- Job: carries a turning palletizing robot on a concrete floor with M16 anchors. 200 a year.
- Datum: slew axis; x parallel to an edge; angles from x.
- Welded on top: a ring, 620/540 mm, whose 24 M12 threads on 584 mm (first at 0°) are tapped right through from above; an end stop at 105°, radius 425 mm; a small cable bracket near the axis.
- A dog sweeps out to radius 470 mm, 29 mm above the plate.
- Cable box and ducts on the 135° line (u outward, v across): M6 at (505, ±131), (580, ±131), (578, ±72), (491, ±85), (520, -100), (555, 57), (199, ±75), (421, ±75); M4 at (507, 102), (557, 102).
- Switches: M6 at radii 406 and 434 mm, on 93.2° and 116.8°. Cable clip: M5 at radius 505 mm, 105°.
- Worst torque, from a crash on the stop: 21 kN m.
- Room: 1,200 mm square. Hands touch the edges.

A flat plate does this job, so I laser-cut it from S235, which welds well to the ring and stop. It is 1,050 mm square, enough for the cable box in one corner and for anchors outside the dog's sweep.

Ten 18 mm holes take the anchors: four along each of two edges and one in the middle of the other two. The nearest lie 495 mm out, so an M16 nut clears the 470 mm sweep. In a crash a corner anchor, 0.7 m out, takes 21 × 0.7 / 3.53 = 4.2 kN, where 3.53 m² is the sum of the squared radii.

At 20 mm thick, the M6 threads stay blind: 12 mm of thread in a 15 mm hole. Under the ring's threads I cut 24 holes of 16 mm, so the M12 tap can run out. The rim is broken by 0.5 mm on both faces, and so are the anchor holes' upper mouths. Nothing else passes through the plate, so it has no other through holes.

The model, in CadQuery:

```python
"""Floor plate."""

import math
import cadquery as cq

SLEW_SWING = 165
PITCH = {3: 0.5, 4: 0.7, 5: 0.8, 6: 1, 8: 1.25, 10: 1.5, 12: 1.75, 14: 2, 16: 2, 20: 2.5}
TAP_DRILL = {3: 2.5, 4: 3.3, 5: 4.2, 6: 5, 8: 6.8, 10: 8.5, 12: 10.2, 14: 12, 16: 14, 20: 17.5}
EDGE_BREAK = 0.5  # at 45 degrees, on the cut edges that a hand meets
FLOOR, FLOOR_T = 1050, 20
ANCHOR_HOLE, ANCHOR_OUT, ANCHOR_IN = 18, 495, 160  # for M16 floor anchors
ANCHORS = [(x, y) for x in (-ANCHOR_OUT, -ANCHOR_IN, ANCHOR_IN, ANCHOR_OUT) for y in (-ANCHOR_OUT, ANCHOR_OUT)] + [(-ANCHOR_OUT, 0), (ANCHOR_OUT, 0)]
TAP_ROOM = 16  # holes in the floor plate that let the tap run right through the seat
RING_BOLTS = 24
RING_INNER_PCD = 584
BOX_TURN = 135  # the connector box stands in the rear corner
BOX_FRONT = 480
BOX_BACK = 600
BOX_W = 236
BOX_SCREWS = [(x, y * (BOX_W / 2 + 13)) for x in (BOX_FRONT + 25, BOX_BACK - 20) for y in (-1, 1)]
PANEL_SCREWS = [(BOX_BACK - 22, y) for y in (-72, 72)]
EARTH_STUDS = [(BOX_FRONT + 40, -100), (BOX_FRONT + 75, 57)]  # from the cabinet, and to the column
ENTRY_X = BOX_FRONT + 11
ENTRY_SCREWS = [(ENTRY_X, y) for y in (-85, 85)]
TERMINALS_AT = (BOX_FRONT + 52, 102)
TERMINAL_SCREWS = [(TERMINALS_AT[0] + x, TERMINALS_AT[1]) for x in (-25, 25)]
DUCT_W = 126
DUCT_X = (199, 421)
DUCT_SCREWS = [(0, side * (DUCT_W / 2 + 12)) for side in (-1, 1)]
STOP_TURN = 105
DOG_T = 40
DOG_TO = 470
SLEW_TRIP = 0.75  # degrees past the range
SWITCH_W = 18
STOP_PAD_SCREWS = [(18, 0), (46, 0)]
LEAD_CLIP_R = 495
LEAD_CLIP_SCREW = 10


def polar(r, turn):
    return r * math.cos(math.radians(turn)), r * math.sin(math.radians(turn))


def bolt_circle(d, count, start=0.0):
    return [polar(d / 2, start + 360 * k / count) for k in range(count)]


def turned(points, turn):
    """The points, turned about the origin."""
    c, s = polar(1, turn)
    return [(x * c - y * s, x * s + y * c) for x, y in points]


def drill_depth(size, depth):
    return depth + 3 * PITCH[size]


def tapped(piece, points, size, depth):
    """Blind threads, with the tap drill's hole three pitches deeper."""
    return (
        piece.pushPoints(points).hole(size, depth)
        .pushPoints(points).hole(TAP_DRILL[size], drill_depth(size, depth))
    )


SLEW_SWITCH_TURN = 180 - SLEW_SWING - SLEW_TRIP - math.degrees(DOG_T / 2 / (DOG_TO - SWITCH_W / 2))  # off the stop, where the dog's edge then is
STOP_PAD_TAPS = [
    point
    for side in (-1, 1)
    for point in turned([(DOG_TO - SWITCH_W - x, -y) for x, y in STOP_PAD_SCREWS], STOP_TURN + side * SLEW_SWITCH_TURN)
]
BOX_TAPS = BOX_SCREWS + PANEL_SCREWS + ENTRY_SCREWS + EARTH_STUDS + [(x, y) for x in DUCT_X for _, y in DUCT_SCREWS]
FLOOR_TAPS = [  # size, depth, places
    (6, 12, turned(BOX_TAPS, BOX_TURN) + STOP_PAD_TAPS),
    (5, 11, turned([(0, LEAD_CLIP_R + LEAD_CLIP_SCREW)], STOP_TURN - 90)),
    (4, 8, turned(TERMINAL_SCREWS, BOX_TURN))]

# the workplane is the plate's top face
plate = (
    cq.Workplane("XY", origin=(0, 0, FLOOR_T))
    .rect(FLOOR, FLOOR)
    .extrude(-FLOOR_T)
    .edges("|Z")
    .fillet(5)
    .faces("<Z or >Z")
    .edges()
    .chamfer(EDGE_BREAK)
    .pushPoints(bolt_circle(RING_INNER_PCD, RING_BOLTS, BOX_TURN))
    .hole(TAP_ROOM)
    .pushPoints(ANCHORS)
    .cskHole(ANCHOR_HOLE, ANCHOR_HOLE + 2 * EDGE_BREAK, 90)
)
for size, depth, places in FLOOR_TAPS:
    plate = tapped(plate, places, size, depth)

result = plate
```
